Body of a survey boat, 120 a year, at most 1,250 × 700 mm. Datum: transom x, centreline y, keel plane z.

Hatch frames: Ø250 at x747, z250, ten M4 on Ø234; 257×356 at x216, z260, ten M4. Thruster plates at y±200: M5 18 mm either side at z150 and z180 on the transom, and 26 mm either side at x116 underneath, z118. Sounder, Ø84: x483, z60. Lifting bars: x535, y±235, z223. Deck, z245: sockets x102 and x146, y±220; antennas x465, y±116; stop button x587, y-121; receiver x586, y122; arch feet x751, y±155; camera foot x935; M12 fittings x498, y±116; M6 knobs x422 and x544, y0; M12 cable glands x665, y151, x891, y-81 and x528, y112. Cable gland for the sounder's lead, M12: x530, y0, z180, facing aft. Drain, M22: starboard side, x72, z182. Bearers under the trays inside, 15 mm high, each with Ø25 holes 32 mm to port and starboard of its middle: x216, y±70, and x715, y0.

It floats 32.5 kg, drawing at most 200 mm of salt water, in full sun. Each thruster pushes 110 N and takes 600 N from stones. No screw may let water in.

A flat bottom of 1.1 × 0.6 m floats 32.5 kg in 50 mm, too little to cover thrusters that must stay above the keels. I use two floats with a tunnel between them, its roof at z 60, then 110, and cut up to 118 over the thrusters. A fin 44 mm wide between them reaches the keel plane and takes the ground.

Rotational moulding in HDPE gives one closed 5 mm shell from a mould that 120 a year can carry. Screws must not leak, so mould pins leave blind holes for inserts and the wall closes over each as a boss. The holes for sockets and deck fittings are cored at 4.4 mm, then drilled, because moulded holes wander with shrinkage.

The recesses for the lifting bars have 3° of draft. Moulded pips on the floor locate the trays' supports. The sounder sits at the foot of a tapered well that is open to the deck, so its fixing stays outside the hull.

The part in FreeCAD (millimetres):

```python
"""Hull."""

import math

import FreeCAD as App
import Part
from FreeCAD import Vector

WALL, INNER_R = 5, 2.5
EDGE_R = 6
DECK, RIM, KNUCKLE = 245, 197, 138
PLAN = [(-40, 260, -40, 260), (120, 260, 120, 271), (260, 259, 260, 282), (400, 256, 400, 294), (560, 252, 570, 301), (690, 247, 710, 296),
        (790, 234, 820, 277), (865, 199, 912, 241), (935, 141, 998, 181), (982, 78, 1064, 97), (1005, 0, 1099, 0)]
SIDE_IN, FLANK_IN = 3, 72  # how far knuckle and keel lie inside the rim
STERN_Z = 118
STERN_LINE = [(0, STERN_Z, 0), (140, STERN_Z, 50), (400, -12, 0), (1200, -12, 0), (1200, 300, 0), (87, 300, 0), (0, RIM, 0)]
ROOF_Z, AFT_ROOF_Z = 60, 110  # the tunnel is high aft: the stern floats deep over the thrusters, and its bay has a raised floor that sheds water
ROOF_LINE = [(-100, AFT_ROOF_Z, 0), (325, AFT_ROOF_Z, 60), (418, ROOF_Z, 60), (775, ROOF_Z, 120), (915, 166, 150), (1250, 189, 0), (1250, -50, 0), (-100, -50, 0)]  # the tunnel
FLOAT_NOSE, FLOAT_RAKE, FLOAT_R, TUNNEL_R = (743, 165, 0), (1.05, -0.3, 1), 80, 14  # the floats' inner sides
SKEG_X, SKEG_L, SKEG_W, SKEG_TOP, SKEG_DRAFT, SKEG_R = 103, 170, 44, 128, 3, 12  # a slim fin that meets the ground before the nozzles when the stern is set down
GRIP_X, GRIP_HALF, GRIP_BACK, GRIP_FLOOR, GRIP_FLARE, GRIP_DRAFT, GRIP_R = 535, 115, 196, 188, 33, 3, 10
WELL_X, WELL_R, KNOB_R = 483, 48, 61
WELL_SEAT_Z, WELL_SEAT_R, WELL_NECK_R, WELL_FILLET = 92, 45, 30, 3
WELL_GLAND_Z, WELL_FLAT_ANGLE, WELL_FLAT_R = 180, 36, 12  # a flat on the well's fore wall seats the gland
ROUND = dict(x=747, r=125, top=250, run=8)
STERN = dict(x=216, length=257, width=356, r=55, top=260, run=16)
ROUND_SCREW_R, ROUND_SCREWS, ROUND_OPENING_R = 117, 10, 101
STERN_SCREW_IN = 32.5
STERN_SCREW_Y = 52
STERN_OPENING_IN = 42
CAM_NOTCH = (30, 50, 8)
STERN_SOCKET_Y, PLUG_X, CAP_X = 220, 102, 146
SOCKET_PITCH = 25
SOCKET_HOLE = 18
ANTENNA_X, ANTENNA_Y, STUB_X = 465, 116, 498
N_PITCH = 18.2
N_HOLE = 9
PUCK_AT = (586, 122)
DRUM_SCREW_R = 33
BUTTON_AT = (587, -121)
BUTTON_PITCH = 52
BUTTON_ROOM = 40
GLANDS = [(665, 151), (891, -81), (528, 112)]  # arch, camera, puck
DRAIN_X = 72
DRAIN_Z = 182
DRAIN_HOLE = 22.5
M12_HOLE = 12.3
INSERTS, INSERT_ROOM = {3: (5, 6), 4: (6, 8), 5: (7, 10), 6: (8, 12)}, 0.5  # thick-walled heat-set inserts in the hull, thread: hole and length; how much further each blind hole runs before its round end
CORE_D, DRILL_POINT = 4.4, 118  # the insert holes of sockets and deck fittings are cored small, then drilled to size and pitch in a jig
BOSS_GAIN = {CORE_D: 0.4, 6: 0.4, 7: 0.4, 8: 0.5}  # the wall builds thicker on the mould's hot pins, the more the stouter they are; by diameter
KNOB_WEBS, COAMING_WEB, COAMING_WEB_R = [(4.5, 11.3, 16), (3.8, 10.6, 16)], (4, 11.5, 10), 121  # it bridges from a boss to the well (fore, aft) or coaming beside it: least and largest radius, depth
ARCH_X = 751
ARCH_SCREW_X = 11
ARCH_SCREW_Y = 155
POST_X = 935
FOOT_SCREW_R = 27
CAMERA_TURN = 30
THRUSTER_AT = (88, 200, 58)  # as deep as the keels allow, behind the floats and wholly under the stern, whose wet underside shuts the air out
BRACKET_SCREWS = [(y, z) for y in (-18, 18) for z in (150, 180)]
SOLE_SCREWS = [(116, y) for y in (-26, 26)]
BAY_X, BAY_Y = STERN["x"], 70
PIP_Y = 32
PIP_D = 14
PIP_H = 9
BATTERY_BEARER_X, REST_AT, REST_D, REST_H, MOUND_R = 715, (657, 40), 20, 14.8, 6  # moulded rests under the aft end of the battery tray, never higher than its bearer
SIDES = (1, -1)  # port, starboard
OVER = App.Rotation(Vector(1, 0, 0), 180)
UPRIGHT = App.Rotation(Vector(1, 0, 0), 90)  # stands an outline up, v along z
WELL_TOP = DECK + 5
WELL_DRAFT = math.degrees(math.atan2(WELL_R - WELL_SEAT_R, WELL_TOP - WELL_SEAT_Z))


def polar(radius, angle):
    return radius * math.cos(math.radians(angle)), radius * math.sin(math.radians(angle))


def ring_of(radius, count, start=0):
    return [polar(radius, start + 360 * k / count) for k in range(count)]


def square_of(pitch, x=0, y=0):
    return [(x + a * pitch / 2, y + b * pitch / 2) for a in SIDES for b in SIDES]


def outline(corners, plane=App.Placement(), grow=0):
    """A closed outline through (u, v) or (u, v, corner radius)."""
    points = [Vector(c[0], c[1], 0) for c in corners]
    sides = list(zip(points, points[1:] + points[:1]))
    turn = 1 if sum(a.x * b.y - a.y * b.x for a, b in sides) > 0 else -1
    ways = [(b - a).normalize() for a, b in sides]
    outward = [Vector(w.y, -w.x, 0) * turn for w in ways]
    bends = []
    for k, corner in enumerate(corners):
        before, after = ways[k - 1], ways[k]
        p = points[k] + (outward[k - 1] + outward[k]) * (grow / (1 + outward[k - 1].dot(outward[k])))
        bend = [p]
        if len(corner) > 2 and corner[2]:
            convex = before.cross(after).z * turn > 0
            r = corner[2] + (grow if convex else -grow)
            half = before.getAngle(after) / 2
            reach = r * math.tan(half)
            middle = p + (after - before).normalize() * (r / math.cos(half) - r)
            bend = [p - before * reach, middle, p + after * reach]
        bends.append([plane.multVec(q) for q in bend])
    edges = []
    for k, bend in enumerate(bends):
        if bends[k - 1][-1].distanceToPoint(bend[0]) > 1e-6:
            edges.append(Part.makeLine(bends[k - 1][-1], bend[0]))
        if len(bend) == 3:
            edges.append(Part.Arc(*bend).toShape())
    return Part.Face(Part.Wire(edges))


def athwart(corners, grow=0):
    """A side view's outline (x, z), extruded across the whole beam."""
    return outline(corners, App.Placement(Vector(0, 400, 0), UPRIGHT), grow).extrude(Vector(0, -800, 0))


def turned(corners):
    """A round piece from its half section (radius, z)."""
    return outline(corners, App.Placement(Vector(), UPRIGHT)).revolve(Vector(0, 0, 0), Vector(0, 0, 1), 360)


def bore(place, diameter, low, high):
    """The cutter for a hole along the place's z, from low to high."""
    return Part.makeCylinder(diameter / 2, high - low, Vector(0, 0, low)).transformed(place.toMatrix())


def spread(places, z, along=0):
    return [App.Placement(Vector(along + x, y, z), App.Rotation()) for x, y in places]


def plan_curve(points):
    """The curve from the port quarter round the bow to the starboard quarter, and its parameters at the points."""
    def both(half):
        return [*half, *(Vector(p.x, -p.y, p.z) for p in half[-2::-1])]

    rim, run = both([Vector(row[2], row[3], 0) for row in PLAN]), [0.0]
    for a, b in zip(rim, rim[1:]):
        run.append(run[-1] + (b - a).Length)
    curve = Part.BSplineCurve()
    curve.interpolate(Points=both(points), Parameters=run)
    return curve.toShape(), run


def hull_lines(inset):
    """Deck edge, rim, knuckle and keel, on the skin or inset beneath it."""
    def tangents(points):
        curve, run = plan_curve(points)
        return [curve.tangentAt(u) for u in run[:len(points)]]

    up = Vector(0, 0, 1)
    rim = [Vector(row[2], row[3], RIM) for row in PLAN]
    outward = [up.cross(t) for t in tangents(rim)]
    lines = [[Vector(row[0], row[1], DECK) for row in PLAN], rim,
             [p - o * SIDE_IN + up * (KNUCKLE - RIM) for p, o in zip(rim, outward)],
             [p - o * FLANK_IN - up * RIM for p, o in zip(rim, outward)]]
    wires = []
    for k, line in enumerate(lines):
        points = []
        for i, (p, t) in enumerate(zip(line, tangents(line))):
            above = (lines[k - 1][i] - p).cross(t).normalize() if k > 0 else up
            below = (p - lines[k + 1][i]).cross(t).normalize() if k < 3 else up * -1
            points.append(p - (above + below) * (inset / (1 + above.dot(below))))
        curve, _ = plan_curve(points)
        start, end = curve.valueAt(curve.FirstParameter), curve.valueAt(curve.LastParameter)
        wires.append(Part.Wire([curve, Part.makeLine(end, start)]))
    return wires


def on_side(x, z):
    """The place on the starboard side's skin, with z pointing out."""
    skin = Part.makeLoft(hull_lines(0), True, True)
    chord = Part.makeLine(Vector(x, -400, z), Vector(x, 0, z)).common(skin)
    point = min((v.Point for v in chord.Vertexes), key=lambda p: p.y)
    face = min(skin.Faces, key=lambda f: f.distToShape(Part.Vertex(point))[0])
    normal = face.normalAt(*face.Surface.parameter(point))
    return App.Placement(point, App.Rotation(Vector(0, 0, 1), normal))


def creases(shape, least=12):
    """The edges at which two faces meet at more than so many degrees."""
    found = []
    for edge in shape.Edges:
        beside = shape.ancestorsOfType(edge, Part.Face)
        if len(beside) == 2:
            middle = edge.valueAt(edge.getParameterByLength(edge.Length / 2))
            a, b = [f.normalAt(*f.Surface.parameter(middle)) for f in beside]
            if math.degrees(a.getAngle(b)) > least:
                found.append(edge)
    return found


def tunnel(inset):
    """The water between the floats and under the bow."""
    rake = Vector(*FLOAT_RAKE).normalize()
    x_dir = (Vector(1, 0, 0) - rake * rake.x).normalize()
    across = App.Placement(Vector(*FLOAT_NOSE), App.Rotation(x_dir, rake.cross(x_dir), rake, "ZXY"))
    corners = [across.inverse().multVec(across.Base + Vector(*way)) for way in ((0, 0, 0), (0, 400, 0), (-1800, 400, 0), (-1800, 0, 0))]
    side = outline([(c.x, c.y, FLOAT_R * (k == 0)) for k, c in enumerate(corners)], across, -inset)
    port = side.translated(rake * -1500).extrude(rake * 3000)
    water = athwart(ROOF_LINE, inset).cut([port, port.mirror(Vector(0, 0, 0), Vector(0, 1, 0))])
    roof = [e for e in water.Edges if min(v.Z for v in e.Vertexes) > ROOF_Z - 1 and 100 < abs(e.CenterOfMass.y) < 395 and -90 < e.CenterOfMass.x < 1100]
    return water.makeFillet(TUNNEL_R + inset, roof)


def grip_recess(inset):
    reach = 130
    flare = GRIP_HALF + reach * math.tan(math.radians(GRIP_FLARE))
    plan = [(GRIP_X - GRIP_HALF, GRIP_BACK), (GRIP_X + GRIP_HALF, GRIP_BACK), (GRIP_X + flare, GRIP_BACK + reach), (GRIP_X - flare, GRIP_BACK + reach)]
    draft = math.radians(GRIP_DRAFT)
    wires = []
    for z in (GRIP_FLOOR - inset, GRIP_FLOOR + 90):
        grow = inset / math.cos(draft) + (z - GRIP_FLOOR) * math.tan(draft)
        wires.append(outline(plan, App.Placement(Vector(0, 0, z), App.Rotation()), grow).OuterWire)
    recess = Part.makeLoft(wires, True, True)
    recess = recess.makeFillet(GRIP_R + inset, [e for e in recess.Edges if e.CenterOfMass.y < GRIP_BACK + reach - 20 and e.CenterOfMass.z < DECK + 20])
    return [recess, recess.mirror(Vector(0, 0, 0), Vector(0, 1, 0))]


def hatch_outline(hatch, inset=0, z=0):
    centre = Vector(hatch["x"], 0, z)
    if hatch is ROUND:
        return Part.Face(Part.Wire([Part.makeCircle(hatch["r"] - inset, centre)]))
    x, y, r = hatch["length"] / 2 - inset, hatch["width"] / 2 - inset, hatch["r"] - inset
    return outline([(x, -y, r), (x, y, r), (-x, y, r), (-x, -y, r)], App.Placement(centre, App.Rotation()))


def coaming(hatch, inset):
    rise = hatch["top"] - DECK
    shift = inset * math.tan(math.atan2(rise, hatch["run"]) / 2)
    top = hatch_outline(hatch, shift, hatch["top"] - inset)
    foot = hatch_outline(hatch, shift - 1.5 * hatch["run"], hatch["top"] - inset - 1.5 * rise)
    return Part.makeLoft([foot.OuterWire, top.OuterWire], True, True)


def skeg_outline(inset, z):
    r = SKEG_W / 2 - inset
    fore, aft = SKEG_X + (SKEG_L - SKEG_W) / 2, SKEG_X - (SKEG_L - SKEG_W) / 2
    return Part.Wire([
        Part.Arc(Vector(fore, -r, z), Vector(fore + r, 0, z), Vector(fore, r, z)).toShape(),
        Part.makeLine(Vector(fore, r, z), Vector(aft, r, z)),
        Part.Arc(Vector(aft, r, z), Vector(aft - r, 0, z), Vector(aft, -r, z)).toShape(),
        Part.makeLine(Vector(aft, -r, z), Vector(fore, -r, z)),
    ])


def skeg(inset):
    narrowing = (SKEG_TOP - inset) * math.tan(math.radians(SKEG_DRAFT))
    body = Part.makeLoft([skeg_outline(inset, SKEG_TOP), skeg_outline(inset + narrowing, inset)], True, True)
    return body.makeFillet(SKEG_R - inset, [e for e in body.Edges if e.BoundBox.ZMax < inset + 1])


def well_outline(grow, z):
    """A circle with a flat on its fore side, which runs into it by two bends."""
    r, flat_r, half = WELL_R + grow, WELL_FLAT_R + grow, WELL_FLAT_ANGLE / 2
    x, y = polar((r - flat_r) / math.cos(math.radians(half)), half)
    port = [Vector(x + u, y + v, z) for u, v in (polar(flat_r, angle) for angle in (0, half, WELL_FLAT_ANGLE))]
    port.append(Vector(*polar(r, WELL_FLAT_ANGLE), z))
    starboard = [Vector(p.x, -p.y, p.z) for p in port]
    return Part.Wire([
        Part.Arc(port[3], Vector(-r, 0, z), starboard[3]).toShape(),
        Part.makeLine(starboard[3], starboard[2]),
        Part.Arc(starboard[2], starboard[1], starboard[0]).toShape(),
        Part.makeLine(starboard[0], port[0]),
        Part.Arc(port[0], port[1], port[2]).toShape(),
        Part.makeLine(port[2], port[3]),
    ])


def well(inset):
    seat = WELL_SEAT_Z - inset
    narrowing = (WELL_TOP - seat) * math.tan(math.radians(WELL_DRAFT))
    shaft = Part.makeLoft([well_outline(inset, WELL_TOP), well_outline(inset - narrowing, seat)], True, True)
    shaft = shaft.makeFillet(WELL_FILLET + inset, [e for e in shaft.Edges if e.BoundBox.ZMax < seat + 1])
    neck = Part.makeCone(WELL_NECK_R - 1 + inset, WELL_NECK_R + inset, seat - (ROOF_Z - 20), Vector(0, 0, ROOF_Z - 20))
    return shaft.fuse(neck).translated(Vector(WELL_X, 0, 0))


def hull_body(inset=0):
    """The moulding as a solid, or with inset the room inside its wall."""
    water, recesses, mounds, shaft, fin = tunnel(inset), grip_recess(inset), [coaming(h, inset) for h in (ROUND, STERN)], well(inset), skeg(inset)
    hull = Part.makeLoft(hull_lines(inset), True, True)
    hull = hull.common(athwart(STERN_LINE, -inset))
    hull = hull.cut(water)
    hull = hull.multiFuse(mounds)
    deck = [f for f in hull.Faces if isinstance(f.Surface, Part.Plane) and abs(f.CenterOfMass.z - (DECK - inset)) < 0.1][0]
    rim = deck.OuterWire
    hull = hull.makeFillet(EDGE_R + inset, [e for wire in deck.Wires if not wire.isSame(rim) for e in wire.Edges])
    if not inset:
        hull = hull.makeFillet(EDGE_R, creases(hull))
    hull = hull.cut([*recesses, shaft])
    hull = hull.makeFillet(INNER_R if inset else EDGE_R, creases(hull))
    hull = hull.fuse(fin)
    return hull.makeFillet(EDGE_R + inset, creases(hull))


def screws_round_hatch(hatch, inset, count):
    if hatch is ROUND:
        return ring_of(hatch["r"] - inset, count, 180 / count)
    x, y, r = hatch["length"] / 2 - inset, hatch["width"] / 2 - inset, hatch["r"] - inset
    corner = r - polar(r, 45)[0]
    half = [(x, STERN_SCREW_Y), (x - corner, y - corner), (0, y), (corner - x, y - corner), (-x, STERN_SCREW_Y)]
    return half + [(u, -v) for u, v in half[::-1]]


def hatch_screws(hatch):
    return screws_round_hatch(hatch, hatch["r"] - ROUND_SCREW_R if hatch is ROUND else STERN_SCREW_IN, ROUND_SCREWS)


def hatch_opening(hatch, z):
    """The hole in the hull, with room for the latch's cam."""
    if hatch is ROUND:
        return hatch_outline(hatch, hatch["r"] - ROUND_OPENING_R, z)
    x, y, r = hatch["length"] / 2 - STERN_OPENING_IN, hatch["width"] / 2 - STERN_OPENING_IN, hatch["r"] - STERN_OPENING_IN
    back, half, bend = x + CAM_NOTCH[0] / 2, CAM_NOTCH[1] / 2, CAM_NOTCH[2]
    return outline([(x, -y, r), (x, y, r), (-x, y, r), (-x, half + bend, bend), (-back, half - 2, bend), (-back, 2 - half, bend), (-x, -half - bend, bend), (-x, -y, r)],
                   App.Placement(Vector(hatch["x"], 0, z), App.Rotation()))


ARCH_SCREWS = [(x, s * ARCH_SCREW_Y) for s in SIDES for x in (-ARCH_SCREW_X, ARCH_SCREW_X)]
FOOT_SCREWS = ring_of(FOOT_SCREW_R, 3, CAMERA_TURN)
STERN_SOCKETS = [(x, s * STERN_SOCKET_Y) for x in (PLUG_X, CAP_X) for s in SIDES]
SOCKET_SCREWS = [p for at in STERN_SOCKETS for p in square_of(SOCKET_PITCH, *at)]
N_SCREWS = square_of(N_PITCH, ANTENNA_X, ANTENNA_Y)
KNOBS = [(WELL_X + s * KNOB_R, 0) for s in SIDES]
DRUM_SCREWS = [(PUCK_AT[0], PUCK_AT[1] + s * DRUM_SCREW_R) for s in SIDES]
BUTTON_SCREWS = square_of(BUTTON_PITCH, *BUTTON_AT)
BULKHEADS = [(ANTENNA_X, -ANTENNA_Y), (STUB_X, ANTENNA_Y), (STUB_X, -ANTENNA_Y)]
DECK_HOLES = [(M12_HOLE, GLANDS + BULKHEADS), (BUTTON_ROOM, [BUTTON_AT])]
FLANGE_HOLES = [(N_HOLE, [(ANTENNA_X, ANTENNA_Y)]), (SOCKET_HOLE, STERN_SOCKETS)]
TRANSOM_SCREWS = [App.Placement(Vector(0, s * (THRUSTER_AT[1] + y), z), App.Rotation(Vector(0, 1, 0), -90)) for s in SIDES for y, z in BRACKET_SCREWS]
UNDER_SCREWS = [App.Placement(Vector(x, s * (THRUSTER_AT[1] + y), STERN_Z), OVER) for s in SIDES for x, y in SOLE_SCREWS]
MOULDED_PLACES = {4: [p for h in (ROUND, STERN) for p in spread(hatch_screws(h), h["top"], h["x"])], 5: TRANSOM_SCREWS + UNDER_SCREWS, 6: spread(KNOBS, DECK)}
DRILLED_PLACES = {3: spread(SOCKET_SCREWS + N_SCREWS, DECK),
                  4: [*spread(DRUM_SCREWS + BUTTON_SCREWS, DECK), *spread(ARCH_SCREWS, DECK, ARCH_X), *spread(FOOT_SCREWS, DECK, POST_X)]}
BEARER_PLACES = [(BAY_X, -BAY_Y, AFT_ROOF_Z), (BATTERY_BEARER_X, 0, ROOF_Z), (BAY_X, BAY_Y, AFT_ROOF_Z)]  # on the skin
MOUNDS = [(PIP_D, PIP_H, [(x, y + s * PIP_Y, z) for x, y, z in BEARER_PLACES for s in SIDES]), (REST_D, REST_H, [(REST_AT[0], s * REST_AT[1], ROOF_Z) for s in SIDES])]
DRAIN = on_side(DRAIN_X, DRAIN_Z)
WELL_GLAND_X = WELL_X + WELL_R - (WELL_TOP - WELL_GLAND_Z) * math.tan(math.radians(WELL_DRAFT))
WELL_GLAND = App.Placement(Vector(WELL_GLAND_X, 0, WELL_GLAND_Z), App.Rotation(Vector(0, 1, 0), WELL_DRAFT - 90))  # it points into the well, and seals on the mould's face


def core(diameter, insert_length, inset):
    """A round-ended pin of the mould, or with inset the boss that forms over it."""
    r, length = diameter / 2 + (inset + BOSS_GAIN[diameter] if inset else 0), insert_length + INSERT_ROOM
    return turned([(0, 0), (r, 0), (r, -length - r, r), (0, -length - r)])


def floor_mound(diameter, height, inset):
    mound = Part.makeCylinder(diameter / 2 + inset, height + inset)
    return mound.makeFillet(MOUND_R + inset, [e for e in mound.Edges if e.CenterOfMass.z > height + inset - 0.1])


def moulding(inset=0):
    body = hull_body(inset)
    pins = [core(*INSERTS[size], inset).transformed(place.toMatrix()) for size, places in MOULDED_PLACES.items() for place in places]
    pins += [core(CORE_D, INSERTS[size][1], inset).transformed(place.toMatrix()) for size, places in DRILLED_PLACES.items() for place in places]
    mounds = [floor_mound(diameter, height, inset).translated(Vector(*place)) for diameter, height, places in MOUNDS for place in places]
    cored = body.cut(pins + mounds)
    if inset:
        webs = []
        for s, (least, largest, depth) in zip(SIDES, KNOB_WEBS):
            webs.append(Part.makeCone(least, largest, depth, Vector(WELL_X + s * (WELL_R + WALL), 0, DECK - depth)))
        least, largest, depth = COAMING_WEB
        for x, y in ring_of(COAMING_WEB_R, ROUND_SCREWS, 180 / ROUND_SCREWS):
            webs.append(Part.makeCone(least, largest, depth, Vector(ROUND["x"] + x, y, ROUND["top"] - depth)))
        cored = cored.cut(webs)
    return cored


def drilled_hole(diameter, insert_length):
    """An insert's blind hole, which ends in the drill's point."""
    r, depth = diameter / 2, insert_length + INSERT_ROOM
    return turned([(0, 1), (r, 1), (r, -depth), (0, -depth - r / math.tan(math.radians(DRILL_POINT / 2)))])


outside, inside = moulding(), moulding(WALL)
drilled = [drilled_hole(*INSERTS[size]).transformed(place.toMatrix()) for size, places in DRILLED_PLACES.items() for place in places]
hull = outside.cut(inside)
hull = hull.cut([hatch_opening(hatch, hatch["top"] + 1).extrude(Vector(0, 0, -WALL - 2)) for hatch in (ROUND, STERN)])
hull = hull.cut([bore(place, diameter, -WALL - 2, 1) for diameter, places in DECK_HOLES + FLANGE_HOLES for place in spread(places, DECK)])
hull = hull.cut(drilled)
hull = hull.cut([bore(DRAIN, DRAIN_HOLE, -WALL - 2, 2), bore(WELL_GLAND, M12_HOLE, -WALL - 2, 2)])

result = hull
Part.show(result)
```
